To keep a palletizing robot's gripper level, a rod joins two parallel pins that stay 1,250 mm apart, one at the elbow and one at the wrist, and it pushes or pulls with up to 10 kN as the arm moves. At each end, measured from the plate that carries the pin, a 62 mm seal lies between 4.5 and 12.5 mm and a double-row taper roller bearing 35 x 68 x 48 starts at 14 mm; a round cap, 96 mm across with three M5 screws on an 83 mm circle, shuts the outer end at 66 mm and clamps the bearing's outer ring. The arm's flank runs 85 mm from the plates' plane, the air is full of abrasive dust, and 120 rods are needed each year.

Two bored eyes and a straight shank make the whole piece. One ductile-iron casting saves welding eyes to a bar and straightening it afterwards.

The shank is solid, 54 x 34 mm, and swells to 68 x 40 at the eyes. Buckling is the first question: π² x 170,000 x 130,000 / 1,250² is about 140 kN, fourteen times the load. The pull gives only 10,000 / 1,400 = 7 MPa at the small holes by which the casting is screwed to the machine table. Strength would allow less, but a thick section fills easily over this length.

Each eye is 102 mm across and 63 mm wide. It's bored from the cap's side, 68 mm for the bearing and then 62 mm for the seal, so one setting keeps both in line. A sharp mouth on the 62 mm bore can shave the seal's rubber rim as it's pressed in. So that mouth has a lead-in 1 mm long at 20 degrees, which takes only 0.4 mm of the bearing's 3 mm shoulder and ends 0.5 mm short of the seal's place. The M5 threads have 5 mm of iron toward the bore. Both eyes are bored in the same set-up, which fixes the 1,250 mm.

CAD program (FreeCAD, mm):

```python
"""Front rod. x runs from the elbow's pin to the wrist's; z = 0 is the middle of the eyes, 34.5 from the plates that carry the pins, and z points toward the caps."""

import math

import FreeCAD as App
import Part
from FreeCAD import Vector

DRAFT = 1.5
LEAD_IN = 1  # chamfer at the mouth of a seat
SEAL_LEAD_IN = (1, 20)  # at the mouth of a seal's bore, to spare its rubber rim: length, and degrees from the axis
EDGE_BREAK = 0.4  # chamfer on the cut edges that a hand meets
FIT = 0.04  # a pilot's clearance, and the interference of a dowel, bush or bearing
TOOLING_D = 6.8  # holes by which a casting is screwed to the machine's table
BEARING_OD = 68
BEARING_START = 14
EYE = (3, 66)
SEAL_OD = 62
CAP_PCD, CAP_M, CAP_N = 83, 5, 3
CAP_PITCH, CAP_TAP_DRILL, CAP_THREAD = 0.8, 4.2, 12
EYE_R = 51
EYE_HALF = (EYE[1] - EYE[0]) / 2
ROD_ROWS = [(0, 34, 20), (150, 27, 17), (1100, 27, 17), (1250, 34, 20)]  # x, half the width, half the height
ROD_POWER = 3  # of the outline: 2 an ellipse, 3 full, 6 nearly square


def polar(r, angle):
    return r * math.cos(math.radians(angle)), r * math.sin(math.radians(angle))


def circle_of(count, across, first=0):
    return [polar(across / 2, first + 360 * k / count) for k in range(count)]


def cast_boss(x, r, half):
    """A round boss with draft to both sides of the parting."""
    tip = r - half * math.tan(math.radians(DRAFT))
    return [Part.makeCone(tip, r, half, Vector(x, 0, -half)), Part.makeCone(r, tip, half, Vector(x, 0, 0))]


def spline(points, start, end):
    """A smooth cubic through evenly spaced points, with these derivatives at its ends."""
    last = len(points) - 1
    poles = [points[0], points[0] + start / 3, *points[1:-1], points[-1] - end / 3, points[-1]]
    for _ in range(50):
        for i in range(2, last + 1):
            a = 1.5 if i == 2 else 1.0
            b = 1.5 if i == last else 1.0
            poles[i] = (points[i - 1] * 6 - poles[i - 1] * a - poles[i + 1] * b) / (6 - a - b)
    curve = Part.BSplineCurve()
    curve.buildFromPolesMultsKnots(poles, [4] + [1] * (last - 1) + [4], [float(k) for k in range(last + 1)], False, 3)
    return curve.toShape()


def section(x, half, high, slope):
    """The outline across X at x. Both halves lean in from the middle by slope, the draft."""
    lean = min(slope * high, 0.6 * half)
    fine = []
    for k in range(401):
        t = k * math.pi / 400
        rise = math.sin(t) ** (2 / ROD_POWER) if 0 < k < 400 else 0
        across = math.copysign(abs(math.cos(t)) ** (2 / ROD_POWER), math.cos(t))
        fine.append(Vector(x, (half - lean * rise) * across, high * rise))
    run = [0]
    for a, b in zip(fine, fine[1:]):
        run.append(run[-1] + (b - a).Length)
    step = run[-1] / 12
    points = [fine[0]]
    for k in range(1, 12):
        s = k * step
        i = max(j for j in range(400) if run[j] <= s)
        points.append(fine[i] + (fine[i + 1] - fine[i]) * ((s - run[i]) / (run[i + 1] - run[i])))
    points.append(fine[-1])
    length = math.hypot(lean, high)
    start = Vector(0, -lean, high) * (step / length)
    end = Vector(0, -lean, -high) * (step / length)
    above = spline(points, start, end)
    below = spline([Vector(p.x, -p.y, -p.z) for p in points], -start, -end)
    return Part.Wire([above, below])


def even(rows):
    """Rows at even steps, on curves that pass through the given ones and never overshoot them: a loft through uneven sections bulges."""
    steps = [math.hypot(b[0] - a[0], max(abs(b[1] - a[1]), abs(b[2] - a[2]))) for a, b in zip(rows, rows[1:])]
    rates = [[(v - u) / h for u, v in zip(a, b)] for a, b, h in zip(rows, rows[1:], steps)]
    slopes = [rates[0], *([2 * p * q / (p + q) if p * q > 0 else 0 for p, q in zip(a, b)] for a, b in zip(rates, rates[1:])), rates[-1]]
    out, count = [], min(max(round(sum(steps) / 15), 20), 40)
    for i in range(count):
        s, k = i * sum(steps) / (count - 1), 0
        while k < len(steps) - 1 and s > steps[k]:
            s, k = s - steps[k], k + 1
        t, h = s / steps[k], steps[k]
        out.append([(1 + 2 * t) * (1 - t) ** 2 * a + t * (1 - t) ** 2 * h * p + t * t * (3 - 2 * t) * b + t * t * (t - 1) * h * q
                    for a, b, p, q in zip(rows[k], rows[k + 1], slopes[k], slopes[k + 1])])
    return out


def body(rows):
    """A smooth solid along X through rows (x, half the width, half the height)."""
    rows = even(rows)
    wires = []
    for k, row in enumerate(rows):
        a, b = rows[max(k - 1, 0)], rows[min(k + 1, len(rows) - 1)]
        steep = min(math.hypot(1, abs(b[1] - a[1]) / (b[0] - a[0])), 4)
        wires.append(section(*row, math.tan(math.radians(DRAFT)) * steep))
    return Part.makeLoft(wires, True, False, False, 8)


def eye_seat(x):
    """The bore for a pivot's bearing and seal, from the face under its cap."""
    r, seal_r = (BEARING_OD - FIT) / 2, SEAL_OD / 2
    shoulder = EYE_HALF - (EYE[1] - BEARING_START)
    deep, angle = SEAL_LEAD_IN
    return [
        Part.makeCylinder(r, EYE_HALF + 4 - shoulder, Vector(x, 0, shoulder)),
        Part.makeCone(r, r + LEAD_IN, LEAD_IN, Vector(x, 0, EYE_HALF - LEAD_IN)),
        Part.makeCylinder(seal_r, shoulder + EYE_HALF + 4, Vector(x, 0, -EYE_HALF - 4)),
        Part.makeCone(seal_r, seal_r + deep * math.tan(math.radians(angle)), deep, Vector(x, 0, shoulder - deep)),
    ]


def tapped(x, y):
    """Threads are drawn plain at their major diameter; the drill goes three pitches deeper."""
    r = CAP_TAP_DRILL / 2
    depth = CAP_THREAD + math.ceil(3 * CAP_PITCH)
    return [
        Part.makeCylinder(CAP_M / 2, CAP_THREAD, Vector(x, y, EYE_HALF - CAP_THREAD)),
        Part.makeCylinder(r, depth, Vector(x, y, EYE_HALF - depth)),
        Part.makeCone(0, r, 0.6 * r, Vector(x, y, EYE_HALF - depth - 0.6 * r)),
    ]


def rod_skin(rows):
    bosses = [cone for x in (0, rows[-1][0]) for cone in cast_boss(x, EYE_R, EYE_HALF)]
    return body(rows).multiFuse(bosses).removeSplitter()


def tie_rod(rows):
    rod = rod_skin(rows)
    rims = [e for e in rod.Edges if abs(abs(e.CenterOfMass.z) - EYE_HALF) < 0.001]
    rod = rod.makeChamfer(EDGE_BREAK, rims)
    tools = []
    for x in (0, rows[-1][0]):
        tools += eye_seat(x)
        for u, v in circle_of(CAP_N, CAP_PCD):
            tools += tapped(x + u, v)
    for row in (rows[1], rows[-2]):
        tools.append(Part.makeCylinder(TOOLING_D / 2, 50, Vector(row[0], 0, -25)))
    return rod.cut(tools).removeSplitter()


result = tie_rod(ROD_ROWS)
Part.show(result)
```
